Pulling this catch by hand lets a wheelchair's backrest fold forward, and it must snap shut by itself when the back is raised. It turns on a 10 mm bar between two links 72 mm apart; from that bar's axis, x forward and z up, a fixed 12 mm bar to be caught lies at (20, 0) and a 10 mm bar that limits its opening at (-8, 30). A spring on the pivot pushes on the catch's rear, behind the pivot, to keep it shut. A forward moment on the back pulls the catch rearward against the fixed bar with 3.4 kN in all, and 1,500 are made each year.

The load is best shared by two hooks, one beside each link, joined by a web that is also the finger pull. That makes a U, laser-cut from 3 mm S355 and folded. It is 71 mm wide, so it has 0.5 mm of room at each link.

Each hook stands in front of the fixed bar and takes 1.7 kN. Below the bar the metal is 20 mm deep. The pull acts 16 mm above that section's middle, so bending gives 137 MPa and tension 28 MPa, about 165 MPa together. That is under half of the steel's yield.

The hooks' noses slope at about 43 degrees. As the back rises they slide under the bar, and the spring lifts them in front of it. While the back is folded the fixed bar is out of reach, and without another stop the spring would turn the hooks up past their shut position. Some 23 degrees too high is enough for the bar to meet the noses from below and push them further up, so that the back doesn't latch. So each side of the U has a horn on its upper edge, from x = -2 to x = 7 at its tip and up to z = 34 from the pivot's axis. With 1 mm of room when shut, it meets the front of the 10 mm bar after about 2 degrees, where the fixed bar still pushes the noses down. A notch in the web's upper edge, 14 mm wide, keeps the spring's leg in place. The pivot holes are 10.25 mm for free turning.

CAD program (CadQuery, mm):

```python
"""Buckle."""

import cadquery as cq

BUCKLE_PIVOT = (-76, 74)
LINK_W = (36, 41)
# The horn, up to z = 108, meets the 10 mm bar and stops the spring while the back is folded
BUCKLE = [(-104, 48, 0), (-104, 88, 0), (-78, 88, 2), (-78, 108, 2), (-69, 108, 2), (-67, 88, 0), (-63, 67.95, 5), (-49.95, 67.95, 5), (-49.95, 78, 0.5), (-33, 62, 3), (-33, 48, 6)]


def channel(x0, x1, w, z0, z1, r):
    """A block from x0 to x1, w wide, with its two upright edges at x0 rounded."""
    return (
        cq.Workplane("XY", origin=(x0, 0, z0))
        .box(x1 - x0, w, z1 - z0, centered=(False, True, False))
        .edges("|Z and <X")
        .fillet(r)
    )


def make_buckle():
    """Its spring lifts the hooks in front of the fixed bar; their noses cam under it as the back is raised. The pivot's axis lies at x = -76, z = 74."""
    w, t, r = LINK_W[0] - 2, 3, 3
    rear, low = BUCKLE[0][:2]
    top, tip = BUCKLE[1][1], BUCKLE[3][1]

    sheet = channel(rear, -32, 2 * w + t, low, tip, r + t).cut(
        channel(rear + t, -32, 2 * w - t, low, tip, r)
    )

    profile = (
        cq.Workplane("XZ")
        .polyline([(x, z) for x, z, _ in BUCKLE])
        .close()
        .extrude(40, both=True)
    )
    for x, z, radius in BUCKLE:
        if radius:
            profile = profile.edges("|Y").edges(cq.selectors.NearestToPointSelector((x, 0, z))).fillet(radius)

    pivot = cq.Workplane("XZ").center(*BUCKLE_PIVOT).circle(10.25 / 2).extrude(40, both=True)
    # seats the spring's leg
    seat = (
        cq.Workplane("YZ", origin=(rear, 0, top))
        .rect(14, 8)
        .extrude(3)
        .edges("|X")
        .fillet(1.5)
    )
    return sheet.intersect(profile).cut(pivot).cut(seat)


result = make_buckle()
```
